This is a bladed rotor disc from the middle of a turbomolecular pump, where gas is already being compressed but speed still counts. It knocks molecules downward at 60,000 rpm. Two go into each pump, 3,000 a year. Heights are from the lower end of its hub.
- Shaft: 34.12 across. The fit must hold at speed and at 90 °C.
- Neighbouring discs rest on it at z 0 and z 13, on hubs 44 across.
- Fixed vanes below reach up to z 2.5; the next fixed row starts at z 10.5. Both have a bore of 45.4.
- The surrounding wall is 111.4 across. The rotor can lean about 0.2 in radius before a safety bearing catches it.
- Keep about 1 mm to the fixed rows.
- Seen from above, it turns anticlockwise.
- Stress at the blade roots: under half of yield.

The fixed rows leave room for blades from z 3.5 to 9.5, so they are 6 high. I set 24 of them at 30°, between a steep row that would favour speed and a flat one that would favour compression. They rise in the direction of rotation and so strike the gas downward.

Tips at 110 leave 0.7 to the wall. The blades are 0.8 thick and start on a web 50 across, where they carry ρω²(r₂² − r₁²)/2 = 133 MPa, about a quarter of what 7075-T6 yields at.

The hub stands out 3.5 on each side of the web. With the load in the middle the bore grows evenly, and neither end lets go of the shaft first.

The blank is turned and the blades are cut on five axes. At the root the space between two blades is about 2.5 wide (pitch 6.5 × sin 30° − 0.8), enough for a 2 mm cutter.

The model, in CadQuery:

```python
"""Upper disc."""

from math import radians, sin, tan
import cadquery as cq

EDGE = 0.3  # break on turned edges
TIP_D = 110
SHAFT_D = 34
HUB_D = 44
HUB_OUT = 3.5
BLADE_T = 0.8
UPPER_ROW = (6, 50, 24, 30)

height, root_d, count, slant = UPPER_ROW
top = 2 * HUB_OUT + height

web = cq.Workplane("XY", origin=(0, 0, HUB_OUT)).circle(root_d / 2).extrude(height)
disc = (
    cq.Workplane("XY")
    .circle(HUB_D / 2)
    .extrude(top)
    .union(web)
    .faces(">Z")
    .workplane()
    .hole(SHAFT_D)
    .faces("<Z or >Z")
    .edges()
    .chamfer(EDGE)
)

# Flat radial blades with blunted edges. They rise anticlockwise, the way the rotor turns.
lean, land = height / 2 / tan(radians(slant)), BLADE_T / 2 / sin(radians(slant))
edge = lean + land - EDGE / tan(radians(slant))
blade = (
    cq.Workplane("YZ", origin=(root_d / 2 - 2, 0, HUB_OUT))
    .polyline([
        (-edge, EDGE),
        (-edge, 0),
        (land - lean, 0),
        (edge, height - EDGE),
        (edge, height),
        (lean - land, height),
    ])
    .close()
    .extrude(TIP_D / 2)
    .intersect(cq.Workplane("XY").circle(TIP_D / 2).extrude(top))
)

result = disc
for k in range(count):
    result = result.union(blade.rotate((0, 0, 0), (0, 0, 1), 360 * k / count))
```
